- Datum: the face of this part's flange toward the hull's socket; z points outward along the arm, and y up.
- Function: ends a removable drone arm, carries its bending, and seals and connects its motor leads.
- Socket: its end face at z = -0.5; a 12 degree cone, 39.4 mm across there, narrowing to z = -4.5; a sealing bore of 37.7 mm to z = -6.9; a 35.9 mm bore; a second 12 degree cone, 34.9 mm across at z = -22; floor at z = -25.5. A key 4 mm wide and 7.5 mm long stands at the top by the floor.
- Captive collar: already on the arm. Its thread, 42.8 mm inside, slides over this part toward the hull; its lip, 39.9 mm inside, pulls inward with about 350 N.
- Arm tube: 38 mm outside, 35.6 mm bore, starting at z = 4.5; four 2.5 mm rivet holes at z = 22, at the top, the bottom and both sides.
- Three-pole connector: 21 x 9 x 14.7 mm, its back at z = -2.8, facing the hull.
- Rotor: 40 N up, at z = 271.
- Rain; plugged and unplugged by hand. 3,000 a year.

The rotor's 40 N makes 10.8 N m at the joint. A 25 mm spigot with a 12 degree cone at each end takes it as about 500 N a cone, without play. Moulding in PA6-GF30 forms both cones in one half of the tool, so they stay in line.

The keyway, 4.2 mm wide with a flared mouth, also slits the tip. The tip can then give a little, so both cones seat.

The 42.4 mm flange just passes the collar's thread, yet offers the lip a ring 1.2 mm wide: 350 N over about 160 mm² is 2.2 MPa. An O-ring groove, turned to 34.4 mm behind the root cone, keeps the seal on the arm and squeezes a 2 mm cord by about 18 %.

A 26 mm sleeve is glued into the tube, with four rivet holes. A 1.5 mm bulkhead closes the spigot and carries the holder in which the connector is potted.

The model, in build123d:

```python
"""Plug."""

import math
from build123d import *

DRAFT = 0.6
WALL = 1.2
STUB_END = 315
ARM_D = 38
NOSE_L = 13.5
SLEEVE_L = 26
CONE, SEAT_D, SEAT_L, SEAT_GAP, TIP_L = 12, 39.6, 4.5, 0.5, 3  # the flange stays off the end of the socket by the gap
SPIGOT_D = 35.3
SPIGOT_L = 25
SPIGOT_BORE = 31
FLANGE_D = 42.4
FLANGE_T = 4
SLEEVE_PLAY, LEAD_IN, ROOT_R = 0.3, 0.5, 0.8
KEY_W = 4
KEY_L = 8
KEY_PLAY = 0.2
GLAND_L = 2.4
ORING_GROOVE_D = 34.4
BULKHEAD_T = 1.5
HOLDER_WALL = 1.2
PLUG_HOLDER_H = 8
RIVET_GRIP = 3
RIVET_HOLE_D = 2.5
ARM_RIVET_AT = 351
RIVET_ANGLES = (0, 90, 180, 270)
MR_W = 21
MR_H = 9
MR_FEMALE_L = 7.5
MR_MALE_L = 14.7
MR_PLAY = 0.3
MR_GAP = 0.5
MR_WINDOW = (17.5, 5.5)


def tan(angle):
    return math.tan(math.radians(angle))


FLANGE_Z = NOSE_L + SEAT_GAP
FLANGE_AT = STUB_END + FLANGE_Z
SLEEVE_D = ARM_D - 2 * WALL - SLEEVE_PLAY
GLAND_R = SEAT_D / 2 - SEAT_L * tan(CONE)
NECK_R = SPIGOT_D / 2 - (SPIGOT_L - TIP_L - SEAT_L) * tan(DRAFT)  # where the tip's cone begins
SOCKET_FLOOR = FLANGE_Z - SPIGOT_L - SEAT_GAP
PLUG_FLOOR = SOCKET_FLOOR + MR_FEMALE_L + MR_GAP + MR_MALE_L - FLANGE_Z


def turned(*points):
    """A solid of revolution about z from a closed outline of (radius, z); a third number rounds that corner."""
    with BuildPart() as part:
        with BuildSketch(Plane.XZ) as sketch:
            with BuildLine():
                Polyline(*[point[:2] for point in points], close=True)
            make_face()
            for radius, z, rounding in [point for point in points if len(point) == 3]:
                fillet(sketch.vertices().sort_by_distance((radius, z, 0))[0], rounding)
        revolve(axis=Axis.Z)
    return part.part


def radial(x, radius, angles=RIVET_ANGLES):
    """Places round a tube that lies along x, each with z pointing out of it."""
    return [Pos(x, 0, 0) * Rot(angle, 0, 0) * Pos(0, 0, radius) for angle in angles]


def oblong(width, height, z0, z1, draft=0):
    """A bar with round ends from z0 to z1, which narrows toward z1 by the draft."""
    with BuildPart() as part:
        with BuildSketch(Plane.XY.offset(z0)):
            SlotOverall(width, height)
        less = 2 * abs(z1 - z0) * tan(draft)
        if draft:
            with BuildSketch(Plane.XY.offset(z1)):
                SlotOverall(width - less, height - less)
            loft(ruled=True)
        else:
            extrude(amount=z1 - z0)
    return part.part


def drills(holes, wall):
    return [place * Cylinder(diameter / 2, 4 * wall) for place, diameter in holes]


def holder(floor, height):
    """The sleeve on a bulkhead in which a three-pole plug is potted: what is added, and what is cut."""
    top, way = floor + height, math.copysign(1, height)
    seat = [size + MR_PLAY + 2 * abs(height) * tan(DRAFT) for size in (MR_W, MR_H)]
    wall = oblong(*(size + 2 * HOLDER_WALL for size in seat), floor, top, DRAFT)
    return wall, [oblong(*seat, top, floor, DRAFT), oblong(*MR_WINDOW, floor, floor - way * BULKHEAD_T)]


def holder_root(part, floor):
    return part.faces().filter_by(Plane.XY).sort_by(lambda face: abs(face.center().Z - floor))[0].inner_wires()[0].edges()


def rivet_holes(z, diameter):
    return [(Pos(0, 0, z) * Rot(0, -90, 0) * place, RIVET_HOLE_D) for place in radial(0, diameter / 2)]


def plug_holes():
    return rivet_holes(ARM_RIVET_AT - FLANGE_AT, SLEEVE_D)


def plug_blank():
    """The face of its flange is at z = 0."""
    slope, end, back = tan(DRAFT), FLANGE_T + SLEEVE_L, PLUG_FLOOR + BULKHEAD_T
    tip, tail = NECK_R - TIP_L * tan(CONE), SLEEVE_D / 2 - SLEEVE_L * slope
    inside, rivet = ARM_D / 2 - RIVET_GRIP + 0.2, ARM_RIVET_AT - FLANGE_AT
    wall, pockets = holder(PLUG_FLOOR, -PLUG_HOLDER_H)
    with BuildPart() as part:
        add(turned((0, PLUG_FLOOR), (SPIGOT_BORE / 2 - (SPIGOT_L + PLUG_FLOOR) * slope, PLUG_FLOOR, ROOT_R), (SPIGOT_BORE / 2, -SPIGOT_L), (tip, -SPIGOT_L, LEAD_IN),
                   (NECK_R, TIP_L - SPIGOT_L), (SPIGOT_D / 2, -SEAT_L), (GLAND_R, -SEAT_L), (SEAT_D / 2, 0),
                   (FLANGE_D / 2, 0), (FLANGE_D / 2 - FLANGE_T * slope, FLANGE_T), (SLEEVE_D / 2, FLANGE_T),
                   (tail, end - LEAD_IN), (tail - LEAD_IN, end), (inside + (end - rivet) * slope, end), (inside - (rivet - back) * slope, back, ROOT_R), (0, back)))
        add(wall)
        fillet(holder_root(part, PLUG_FLOOR), ROOT_R)
        add(pockets, mode=Mode.SUBTRACT)
        with BuildSketch(Plane.XZ):  # keyway, with a flared mouth
            half = (KEY_W + KEY_PLAY) / 2
            side = [(half - KEY_L * slope, KEY_L - SPIGOT_L), (half, 1 - SPIGOT_L), (half + 1, -SPIGOT_L)]
            with BuildLine():
                Polyline(*side, *[(-x, z) for x, z in reversed(side)], close=True)
            make_face()
        extrude(amount=FLANGE_D / 2, dir=(0, 1, 0), mode=Mode.SUBTRACT)
    return part.part


cutters, root, start = drills(plug_holes(), RIVET_GRIP / 2), ORING_GROOVE_D / 2, -SEAT_L - GLAND_L
with BuildPart() as part:
    add(plug_blank())
    add(turned((root, start), (SEAT_D, start), (SEAT_D, -SEAT_L), (root, -SEAT_L)), mode=Mode.SUBTRACT)
    add(cutters, mode=Mode.SUBTRACT)

result = part.part
```
